The deck ties together the carriage of a belt-driven axis: side plates below, drive housing above. Datum: middle of its underside, x along the travel.
- Side plates: x ±131, tops from |y| 41 to 60. M5 threads at y −54, x ±53 and ±116; at y 54, x ±65 and ±116. Dowels, 6 mm, standing out 6 mm, at x ±89, y 54.
- Housing: 248 × 98, foot at z = 10. M5 threads at x ±42, y ±37 and x ±112, y ±43.5. Dowels, the same, at x ±100, y 42.
- The gearbox adapter is bolted to the housing's side at y = 49. Its ears overhang the deck to x ±58 and y 59, and block screws from above there.
- The housing must lift off the side plates with the deck attached.
- Two belt rollers, 54 in diameter and 44 wide, edges broken by 0.3, reach through. Axes at z = 22, x = 62 and x = −62 ± 6.
- The beam runs 1 mm below.
- End buffers, 54 wide, z −1 to 7, with two 6 mm holes in their faces, strike either end with up to 5.5 kN.
- 400 a year.

Both faces carry fitted parts, so the deck is 6061 plate milled in two set-ups, 262 by 120 by 10 mm.

To let the housing come away with the deck, the screws go in opposite directions: eight from above into the side plates, outside the housing, and eight from below into the housing. All heads are sunk 5.4 mm, which leaves 4.6 mm under them and keeps the lower ones off the beam.

The window is 190 by 50 mm. At the deck's top face the adjustable roller reaches x = −92.2 at its outermost setting, so 2.8 mm remains at the window's end and 1.4 mm in its rounded corners.

Each pair of dowels enters one round hole and one slot, both 6.03 mm wide. Two round holes would demand exact spacing in both pieces. The buffer meets a solid end face over about 7 by 54 mm, less the two holes: 17 MPa at 5.5 kN.

The model, in build123d:

```python
"""Deck. Each pair of dowels slips into one round hole and one slot."""

from functools import cache
from build123d import *

BOTH = (-1, 1)
LEAD_IN = 0.5
CLEAR = {3: 3.4, 4: 4.5, 5: 5.5, 6: 6.6}
SINK_D = {3: 6, 4: 7.5, 5: 9.5, 6: 11}
SINK_DEPTH = {4: 4.4, 5: 5.4, 6: 6.4}
REAM_STOCK, REAM_RUN_ON = 0.2, 0.6
BLOCK_X = 89
CARRIAGE_L = 262
CARRIAGE_W = 120
DECK_T = 10
LEDGE_XS = (-116, -53, 53, 116)
LEDGE_Y = 54
REAR_LEDGE_XS = (-116, -65, 65, 116)  # clear of the adapter's ears
DOWEL_D = 6
DOWEL_SLIP_D = 6.03
DOWEL_SLOT_L = 8
DOWEL_DEPTH = 6.5
WINDOW_L, WINDOW_R = 190, 7
TUNNEL_W = 50
FOOT_SCREWS = ((-112, 43.5), (-42, 37), (42, 37), (112, 43.5))
FOOT_DOWELS = ((-100, 42), (100, 42))


def facing(point, normal, x_dir=None):
    """A place whose z axis points along normal."""
    return Location(Plane(point, x_dir or ((0, 1, 0) if normal[0] else (1, 0, 0)), normal))


@cache
def bored(d, depth):
    """The room of a fitted hole with its lead-in, down from z = 0."""
    return Solid.make_cylinder(d / 2, depth, -Plane.XY) + Solid.make_cone(d / 2 + LEAD_IN, d / 2, LEAD_IN, -Plane.XY)


@cache
def sunk(d, through, depth=None):
    """The room of a counterbored hole for a cap screw, down from z = 0."""
    return Solid.make_cylinder(CLEAR[d] / 2, through, -Plane.XY) + Solid.make_cylinder(SINK_D[d] / 2, depth or SINK_DEPTH[d], -Plane.XY)


@cache
def dowel_hole(d):
    """The room of a reamed dowel hole, with the drill's run-on."""
    return bored(d, DOWEL_DEPTH) + drilled(DOWEL_D - REAM_STOCK, DOWEL_DEPTH + REAM_RUN_ON)


def drilled(d, depth):
    return Solid.make_cylinder(d / 2, depth, -Plane.XY)


def foot_screws():
    return [(x, s * y) for x, y in FOOT_SCREWS for s in BOTH]


def deck_screws():
    return [(x, -LEDGE_Y) for x in LEDGE_XS] + [(x, LEDGE_Y) for x in REAR_LEDGE_XS]


with BuildPart() as deck:
    with BuildSketch():
        Rectangle(CARRIAGE_L, CARRIAGE_W)
        RectangleRounded(WINDOW_L, TUNNEL_W, WINDOW_R, mode=Mode.SUBTRACT)
    extrude(amount=DECK_T)
    with Locations(*[(x, y, DECK_T) for x, y in deck_screws()]):
        add(sunk(5, DECK_T), mode=Mode.SUBTRACT)
    with Locations(*[facing((x, y, 0), (0, 0, -1)) for x, y in foot_screws()]):
        add(sunk(5, DECK_T), mode=Mode.SUBTRACT)
    with Locations(facing((-BLOCK_X, LEDGE_Y, 0), (0, 0, -1)), (*FOOT_DOWELS[0], DECK_T)):
        add(dowel_hole(DOWEL_SLIP_D), mode=Mode.SUBTRACT)
    for mouth in (facing((BLOCK_X, LEDGE_Y, 0), (0, 0, -1)), Pos(*FOOT_DOWELS[1], DECK_T)):
        with BuildSketch(mouth):
            SlotOverall(DOWEL_SLOT_L, DOWEL_SLIP_D)
        extrude(amount=-DOWEL_DEPTH, mode=Mode.SUBTRACT)
        chamfer(deck.edges(Select.LAST).group_by(mouth.z_axis)[-1], LEAD_IN)

result = deck.part
```
